- Job: holds a small distance sensor that watches the floor ahead of an indoor robot for stairs.
- Datum: the point on the base plate's top straight below the middle of the sensor's mounting face. x is level, the way the sensor looks; z is up. The floor is at z = -94.
- Sensor: 8 g, lugs 42 x 12 mm, two M3 screws 32 mm apart across y. The middle of its mounting face is at z = 110, and it looks 22 degrees downward.
- Base plate: two M3 threads at x = -58.4, y = ±9.
- A deck closes the room at z = 156.
- The beam must meet the floor about 505 mm ahead. Only driving shocks load it.
- Dry indoor air; 600 a year.

The aim matters more than the load: one degree moves the spot on the floor by about 25 mm. One bend between two flat faces sets that angle, so I choose a single strip of 1.5 mm DC01 steel, laser-cut, bent, tumbled and zinc-plated.

The foot is 22 mm long and lies flat on the base plate, with two 3.4 mm holes over the threads. From the bend the leg leans forward by 22 degrees, which brings its front face square to the beam. It runs 8 mm past the sensor's middle, and its top stays well below the deck.

The strip is 44 mm wide, to back the 42 mm lugs. In 1.5 mm sheet an M3 thread would have only three turns, so the sensor's holes are 4.2 mm and take clinch nuts.

CAD program (FreeCAD, mm):

```python
"""Front drop bracket. Stands on the base plate, and leans forward; its sensor looks along x, and down. Here z = 0 is the floor, 94 below the brief's datum."""

import math
import FreeCAD as App
import Part
from FreeCAD import Vector

BASE_Z = 89
BASE_T = 5
BASE_TOP = BASE_Z + BASE_T
SHEET, BEND_R = 1.5, 1.5
CLEAR = {3: 3.4, 4: 4.5, 5: 5.5, 6: 6.6}
CLINCH_HOLE = {3: 4.2, 4: 5.4}

FRONT_DROP_Z = 204
FRONT_DROP_DIP = 22
FRONT_DROP_LEAN = (FRONT_DROP_Z - BASE_TOP) * math.tan(math.radians(FRONT_DROP_DIP))
DROP_PITCH = 32
DROP_BRACKET_W, DROP_BRACKET_FOOT, DROP_BRACKET_SCREWS = 44, 22, [(-14, 9), (-14, -9)]


def sin(angle):
    return math.sin(math.radians(angle))


def cos(angle):
    return math.cos(math.radians(angle))


FRONT_DROP_FEET = [Vector(x - FRONT_DROP_LEAN, y, BASE_TOP) for x, y in DROP_BRACKET_SCREWS]


def folded(points, width):
    """Sheet along a line in the XZ plane, its thickness to the left of the line, width along y."""
    start, corner, end = [Vector(x, -width / 2, z) for x, z in points]
    a = (corner - start).normalize()
    b = (end - corner).normalize()
    left_a = Vector(-a.z, 0, a.x) * SHEET
    left_b = Vector(-b.z, 0, b.x) * SHEET
    inner = corner + (left_a + left_b) * (1 / (1 + a.dot(b)))
    section = Part.makePolygon([start, corner, end, end + left_b, inner, start + left_a, start])
    sheet = Part.Face(section).extrude(Vector(0, width, 0))
    for point, radius in ((inner, BEND_R), (corner, BEND_R + SHEET)):
        middle = point + Vector(0, width / 2, 0)
        bend = [e for e in sheet.Edges if e.CenterOfMass.distanceToPoint(middle) < 1e-3]
        sheet = sheet.makeFillet(radius, bend)
    return sheet


def bores(normal, d, places, depth=2 * SHEET):
    return [Part.makeCylinder(d / 2, 2 * depth, at - normal * depth, normal) for at in places]


top = (8 * sin(FRONT_DROP_DIP), FRONT_DROP_Z + 8 * cos(FRONT_DROP_DIP))
bracket = folded([(-FRONT_DROP_LEAN - DROP_BRACKET_FOOT, BASE_TOP), (-FRONT_DROP_LEAN, BASE_TOP), top], DROP_BRACKET_W)

face_normal = Vector(-cos(FRONT_DROP_DIP), 0, sin(FRONT_DROP_DIP))
face_holes = [Vector(0, y, FRONT_DROP_Z) for y in (DROP_PITCH / 2, -DROP_PITCH / 2)]
holes = bores(Vector(0, 0, 1), CLEAR[3], FRONT_DROP_FEET) + bores(face_normal, CLINCH_HOLE[3], face_holes)
for hole in holes:
    bracket = bracket.cut(hole)

result = bracket
Part.show(result)
```
